Around the deck of a round robot, four small supports each carry the rim cover above and give the side cover's screw something to bite on below. Measured from the robot's axis and the floor, the steel deck ends at a radius of 232 mm between 215 and 219 mm high and has an M4 thread at radius 208; the rim's underside must rest 229 mm high, with an M4 x 20 screw from above, and turns down in a 7 mm inside round to a wall at radius 239.7; and the side cover's inner face, an upright arc of 457 mm radius, bulges to radius 242 at 175 mm high, where an M4 screw comes in level. Each carries only a few newtons of cover weight plus its screws' pull and light knocks, in air with some disinfectant mist, and the robots need 1,200 a year.

Everything this support touches lies in one upright plane, so a flat profile is enough. I have it cut by water jet from 12 mm ABS sheet and drill two holes in a jig, with no forming tool to pay for. A laser would melt and burn ABS this thick, and give off hydrogen cyanide.

The upper part lies on the deck and is 10 mm high, which brings the rim to 229 mm. One 4.5 mm hole lets the rim's screw pass through rim and lug into the deck, so a single screw fixes both.

The profile then hooks round the deck's edge, with 0.5 mm of play at the rim and 0.3 mm below, and a step reaches 6 mm under the steel. That step keeps the lug from tilting about its one screw. The leg hangs to 165 mm high, and its outer edge follows the cover's arc 0.1 mm inside it. A level 5 mm hole at 175 mm takes a threaded insert, because a thread in plain ABS would wear as the cover comes off for service.

CAD program (CadQuery, mm):

```python
"""Top lug."""

import math
import cadquery as cq

WALL = 3
BOND = 0.1  # gap between the lug and the side cover
SKIRT_R, SKIRT_WIDEST_Z, SKIRT_BULGE_R = 245, 175, 460
SKIRT_Z1 = 221
RIM_Z = 232
RIM_SCREW_R = 208
LUG_W = 12
TOP_LUG_R = 226
TOP_SCREW_Z = 175
INSERT_D = 5
DECK_Z, DECK_T, DECK_R = 215, 4, 232
DECK_TOP = DECK_Z + DECK_T
CLEAR = {3: 3.4, 4: 4.5, 5: 5.5, 6: 6.6}


def skirt_r(z, w=0):
    """Radius of the base at height z, w under its skin."""
    return SKIRT_R - SKIRT_BULGE_R + math.sqrt((SKIRT_BULGE_R - w) ** 2 - (z - SKIRT_WIDEST_Z) ** 2)


def lug_edge(z0, z1, gap):
    """Three points of a lug's edge, that far inside the skirt."""
    return [(skirt_r(z, WALL + gap), z) for z in (z0, (z0 + z1) / 2, z1)]


def make_top_lug():
    """Hooked over the deck's rim; it carries the top rim, and an insert for the skirt's screw"""
    low, top, inner, under = TOP_SCREW_Z - 10, RIM_Z - WALL, RIM_SCREW_R - 9, DECK_Z - 0.3
    start, middle, end = lug_edge(low, SKIRT_Z1, BOND)
    return (
        cq.Workplane("XZ")
        .moveTo(*start)
        .threePointArc(middle, end)
        .lineTo(DECK_R, top)
        .lineTo(inner, top)
        .lineTo(inner, DECK_TOP)
        .lineTo(DECK_R + 0.5, DECK_TOP)
        .lineTo(DECK_R + 0.5, under)
        .lineTo(TOP_LUG_R, under)
        .lineTo(TOP_LUG_R, low)
        .close()
        .extrude(LUG_W / 2, both=True)
        .copyWorkplane(cq.Workplane("XY", origin=(RIM_SCREW_R, 0, top)))
        .hole(CLEAR[4])
        .copyWorkplane(cq.Workplane("YZ", origin=(skirt_r(TOP_SCREW_Z), 0, TOP_SCREW_Z)))
        .hole(INSERT_D)
    )


result = make_top_lug()
```
